A toothed pulley in a robot arm has a fixed flange on one side only. We need the other flange, and it must come off to change the belt while the pulley stays bolted in place.

Measured from the pulley's open end face: the teeth are 79.5 mm across their tips, and the belt's back runs at 82. The arm's wall surrounds the pulley at 86, and a cover lies 7 away. A recess 50 across in the pulley's face gives access to its own screws and must stay open. The face has four M2.5 threads, 5.5 deep, on a 66 circle at 0, 90, 180 and 270°.

The arm works either way up, so the belt may lean on this flange, but only lightly. Process vacuum, 300 a year.

The diameter has little room: above 82 mm to hold the belt, below 86 to clear the wall. I choose 84 mm, which stands 1 mm over the belt's back and 1 mm from the wall. The hole is 50 mm, like the recess, so the pulley's screws can still be reached.

That makes a flat ring with four clearance holes. Laser cutting from 1.5 mm 5052-H32 sheet gives all but one edge in one operation, with no tool to pay for. The belt only leans on it, so the sheet is stiff enough. The belt could rub on a sharp cut edge and shed rubber, so the outer edge on the belt's side has a 0.3 mm chamfer, put on after cutting. The flat inside it still reaches 0.7 mm past the belt's back.

Sheet this thin has no depth for a countersink. Button heads rise about 1.4 mm, so everything ends 2.9 mm from the pulley, well short of the cover. Screws 6 long reach 4.5 into the threads. These are blind and would trap gas in the vacuum, so the screws are vented ones, with a bore right through. The program's screw entry calls for them.

CAD program (CadQuery, mm):

```python
"""Belt keeper. The shoulder pulley's lower flange."""

import math
import cadquery as cq

CLEARANCE = {2: 2.4, 2.5: 2.9, 3: 3.4, 4: 4.5, 5: 5.5}
SHOULDER_FLANGE_D = 84
KEEPER_T = 1.5
KEEPER_CIRCLE = 66
PULLEY_RECESS_D = 50
FINE_EDGE = 0.3  # chamfer of the outer edge that the belt could rub on


def polar(r, angle):
    return r * math.cos(math.radians(angle)), r * math.sin(math.radians(angle))


def circle(d, count, first=0):
    return [polar(d / 2, first + 360 * k / count) for k in range(count)]


KEEPER_SCREWS = {"d": 2.5, "places": circle(KEEPER_CIRCLE, count=4), "vented": True}  # their threads are blind

keeper = (
    cq.Workplane("XY")
    .circle(SHOULDER_FLANGE_D / 2)
    .circle(PULLEY_RECESS_D / 2)
    .extrude(-KEEPER_T)
    .pushPoints(KEEPER_SCREWS["places"])
    .circle(CLEARANCE[KEEPER_SCREWS["d"]] / 2)
    .cutBlind(-KEEPER_T)
    .faces(">Z")  # the belt's side
    .edges(cq.selectors.RadiusNthSelector(-1))
    .chamfer(FINE_EDGE)
)

result = keeper
```
